- Front half of a 30 mm round key-ring lamp; 100,000 a year. Moulds open straight, without moving cores.
- Datum: lamp centre, frame's middle plane, z to the front, x toward the LED.
- Frame: lip face at z = 1.1, bore 28 mm, seat 30.3 mm; an 8.3 mm wide gap at +x.
- Rear cover: bosses at z = −2.75 on a 24 mm circle, at 60°, 180° and 300°. Screws of 1.7 x 6 mm come from behind, heads seated at z = −3.7. The clamp force must go into the lip.
- Button: 13 mm across, studs up to z = 5.65. Its 16 mm flange has its top at z = 4 and a 1.5 mm notch from x = −7.1 outward.
- Contact strip: 0.2 mm thick, top at z = 1.75, 1.6 mm holes at (−10, ±4.4).
- LED: axis at z = 0, 5 mm barrel; 5.8 x 1 mm flange from x = 11.8.
- Flat objects must not press the button.

Injection-moulded ABS suits a shell that carries this many small fits. The main walls are 1.2 mm, with draft toward a parting at the rim. The half hood ends near the LED's axis, so its 5.2 mm seat and flange groove need no moving core.

The 30 mm disc sits on the lip. Three posts reach through the bore to z = −2.65, 0.1 mm short of the bosses, so the screws clamp the rim and not the posts. Pilots of 1.35 mm take about 5 mm of screw.

The button's opening is 13.4 mm. Ribs start at radius 8.2 mm to centre the flange, and a longer one enters its notch. Raised pads reach z = 5.7, just above the studs.

The contact lies against ribbed seats at z = 1.75, on two 1.5 mm pegs. Their ends are heat-staked into 3 mm heads. A small pocket in the rim's foot keeps the moulding stub off the frame.

CAD program (CadQuery, mm):

```python
"""Front shell."""

import math

import cadquery as cq

WEB_T = 2.2
LIP_D = 28
LAMP_D = 30
SHELL_H, WALL, DRAFT, RIM_R, COVE_R = 5.2, 1.2, 1, 0.7, 0.9
CEILING = SHELL_H - WALL
STUB_W, STUB_DEEP, STUB_H, STUB_DRAFT = 4, 0.5, 1.6, 5  # pocket for the stub of the mould's gate
HOOD_START = 10.5
HOOD_END = 17.6
HOOD_W = 8
HOOD_R = 1.2
RELIEF, RELIEF_SLOPE, RELIEF_R, RELIEF_INNER_R = 0.5, 35, 14.1, 7.5
PAD_COUNT, PAD_PITCH = 4, 45
PAD = [(7.4, 1.4), (10.8, 3.7), (15, 2.7)]  # half a pad
BAND = [(1.8, 7.2), (1, 12), (3.7, 16), (16, 16)]  # half the band
NOTCH_COUNT, NOTCH_D, NOTCH_AT, NOTCH_DEEP = 7, 3.5, 15.9, 0.9
SCREW_CIRCLE = 24
SCREW_FIRST = 60
SCREW_COUNT = 3
PILOT_D = 1.35
BOSS_Z = -2.75
POST_W, POST_INNER_R, POST_R = 3.6, 10.2, 13.65
DRAW = 0.1  # posts and hood stop so far short, so that the screws clamp the rims on the frame's lip
RIB_W, RIB_R, KEY_R, RIB_Z = 1.1, 8.2, 7.3, 2.1
LED_D, LED_L, LED_FLANGE_D, LED_FLANGE_T, LED_X = 5, 8.6, 5.8, 1, 11.8  # 5 mm LED (T-1 3/4)
LEAD_SLOT = 1.1
LED_PLAY = 0.1
BUTTON_D = 13
BUTTON_PLAY = 0.4
CONTACT_T = 0.2
CONTACT_Z = 1.55
PEG_X = -10
PEG_PITCH = 8.8
PEG_D = 1.5
PEG_HEAD_D = 3
PEG_HEAD_H = 1
PEG_PLACES = [(PEG_X, PEG_PITCH / 2), (PEG_X, -PEG_PITCH / 2)]


def mirrored(half):
    """The corners of a whole outline, from those of its upper half."""
    return half + [(x, -y) for x, y in reversed(half)]


def level(z, x=0):
    """A horizontal workplane at height z."""
    return cq.Workplane("XY", origin=(x, 0, z))


def shell_disc(top):
    return (
        level(WEB_T / 2)
        .circle(LAMP_D / 2)
        .extrude(top - WEB_T / 2, taper=DRAFT)
        .faces(">Z")
        .edges()
        .fillet(RIM_R)
    )


def shell_outside(hood_top):
    """Disc and hood of either shell, solid, with the outer face up."""
    plan = cq.Sketch().rect(HOOD_END - HOOD_START, HOOD_W).vertices().fillet(HOOD_R)
    middle = (HOOD_START + HOOD_END) / 2
    hood = (
        level(WEB_T / 2, middle)
        .placeSketch(plan)
        .extrude(hood_top - WEB_T / 2, taper=DRAFT)
        .faces(">Z")
        .edges()
        .fillet(RELIEF)
    )
    foot = level(WEB_T / 2, middle).placeSketch(plan).extrude((DRAW - WEB_T) / 2)
    return shell_disc(SHELL_H).union(hood.union(foot))


def shell_room():
    """The hollow of either shell: the disc's inside, less three cross walls that hold the LED."""
    pockets = [  # from, to, width: the leads' slot, the flange's groove, the hollow round the lens
        (HOOD_START - WALL, LED_X + LED_FLANGE_T, LEAD_SLOT),
        (LED_X - LED_PLAY, LED_X + LED_FLANGE_T + LED_PLAY, LED_FLANGE_D + 2 * LED_PLAY),
        (HOOD_END - 3 * WALL, HOOD_END - WALL, HOOD_W - 2 * WALL),
    ]
    room = (
        level(0)
        .circle(LAMP_D / 2 - WALL)
        .extrude(CEILING, taper=DRAFT)
        .faces(">Z")
        .edges()
        .fillet(COVE_R)
    )
    block_w = HOOD_W + 2 * CEILING * math.tan(math.radians(DRAFT))  # at the ceiling
    room = room.cut(
        level(CEILING, HOOD_START + HOOD_W / 2).rect(block_w, block_w).extrude(-CEILING, taper=DRAFT)
    )
    for start, end, width in pockets:
        room = room.union(
            level(0, (start + end) / 2).rect(end - start, width).extrude(CEILING, taper=DRAFT)
        )
    # the two halves close round a 5 mm LED
    led = cq.Workplane("YZ", origin=(LED_X, 0, 0)).circle(LED_D / 2 + LED_PLAY).extrude(LED_L)
    return room.union(led)


def stub_pocket():
    """In the foot of either rim, opposite the hood. The mould's gate enters under its roof, above the wall of the frame's seat."""
    return (
        level(WEB_T / 2, STUB_DEEP - LAMP_D / 2 - STUB_W / 2)
        .rect(STUB_W, STUB_W)
        .extrude(STUB_H, taper=STUB_DRAFT)
    )


def front_outside():
    # the band runs out flush with the rim, and into the hood
    outline = mirrored(BAND)[::-1]
    band = (
        level(SHELL_H)
        .polyline(outline)
        .close()
        .extrude(RELIEF, taper=RELIEF_SLOPE)
        .cut(level(SHELL_H).circle(RELIEF_INNER_R).extrude(RELIEF, taper=-RELIEF_SLOPE))
        .union(level(SHELL_H).polyline(outline).close().extrude(-RIM_R))
        .intersect(shell_disc(SHELL_H + RELIEF))
    )

    # four pads
    pad = cq.Wire.makePolygon([cq.Vector(x, y, 0) for x, y in mirrored(PAD)[::-1]], close=True)
    plan = cq.Sketch()
    for i in range(PAD_COUNT):
        plan = plan.face(pad, angle=180 + PAD_PITCH * (i - (PAD_COUNT - 1) / 2))
    plan = plan.circle(RELIEF_R, mode="i").circle(RELIEF_INNER_R, mode="s")
    pads = level(SHELL_H).placeSketch(plan).extrude(RELIEF, taper=RELIEF_SLOPE)

    # grip notches in the rim
    notches = (
        level(SHELL_H - NOTCH_DEEP)
        .polarArray(NOTCH_AT, PAD_PITCH, PAD_PITCH, NOTCH_COUNT, fill=False)
        .circle(NOTCH_D / 2)
        .extrude(2 * NOTCH_DEEP, taper=-3 * DRAFT)
    )
    return shell_outside(SHELL_H + RELIEF).union(band).union(pads).cut(notches)


def front_moulding(peg_l):
    shell = front_outside().cut(shell_room()).cut(stub_pocket())

    # screw posts, tied to the rim above the lip; they narrow downwards
    spread = (CEILING - WEB_T / 2) * math.tan(math.radians(DRAFT / 2))
    for start, end, reach, grow in [
        (CEILING, WEB_T / 2, LIP_D / 2, spread),
        (WEB_T / 2, BOSS_Z + DRAW, POST_R, 0),
    ]:
        plan = (
            cq.Sketch()
            .push([(-SCREW_CIRCLE / 2, 0)])
            .rect(2 * POST_W, POST_W + 2 * grow)
            .reset()
            .circle(reach + grow, mode="i")
            .circle(POST_INNER_R - grow, mode="s")
        )
        post = level(start).placeSketch(plan).extrude(end - start, taper=DRAFT / 2)
        for i in range(SCREW_COUNT):
            shell = shell.union(post.rotate((0, 0, 0), (0, 0, 1), i * 360 / SCREW_COUNT))

    # ribs guide the button's flange; the long one keys it
    ribs = (
        level(CEILING)
        .polarArray((RIB_R + SCREW_CIRCLE / 2) / 2, -SCREW_FIRST, 2 * SCREW_FIRST, 2)
        .rect(SCREW_CIRCLE / 2 - RIB_R, RIB_W)
        .extrude(RIB_Z - CEILING, taper=DRAFT / 2)
    )
    key = (
        level(CEILING, -(KEY_R + SCREW_CIRCLE / 2) / 2)
        .rect(SCREW_CIRCLE / 2 - KEY_R, RIB_W)
        .extrude(RIB_Z - CEILING, taper=DRAFT / 2)
    )
    shell = shell.union(ribs).union(key)

    # seats for the contact
    for shift, length, width in [
        ((PEG_HEAD_D / 2 - POST_W) / 2, PEG_HEAD_D / 2 + POST_W, RIB_W),
        (0, RIB_W, PEG_HEAD_D),
    ]:
        shell = shell.union(
            level(CEILING, shift)
            .pushPoints(PEG_PLACES)
            .rect(length, width)
            .extrude(CONTACT_Z + CONTACT_T - CEILING, taper=DRAFT / 2)
        )
    pegs = level(CONTACT_Z + CONTACT_T).pushPoints(PEG_PLACES).circle(PEG_D / 2).extrude(-peg_l)

    pilots = (
        level(BOSS_Z)
        .polarArray(SCREW_CIRCLE / 2, SCREW_FIRST, 360, SCREW_COUNT)
        .circle(PILOT_D / 2)
        .extrude(CEILING - BOSS_Z, taper=DRAFT / 2)
    )
    button = level(CEILING).circle((BUTTON_D + BUTTON_PLAY) / 2).extrude(WALL, taper=DRAFT)
    return shell.union(pegs).cut(pilots).cut(button)


# the pegs are heat-staked over the contact
heads = (
    level(CONTACT_Z)
    .pushPoints(PEG_PLACES)
    .circle(PEG_HEAD_D / 2)
    .extrude(-PEG_HEAD_H, taper=RELIEF_SLOPE)
)

result = front_moulding(CONTACT_T).union(heads)
```
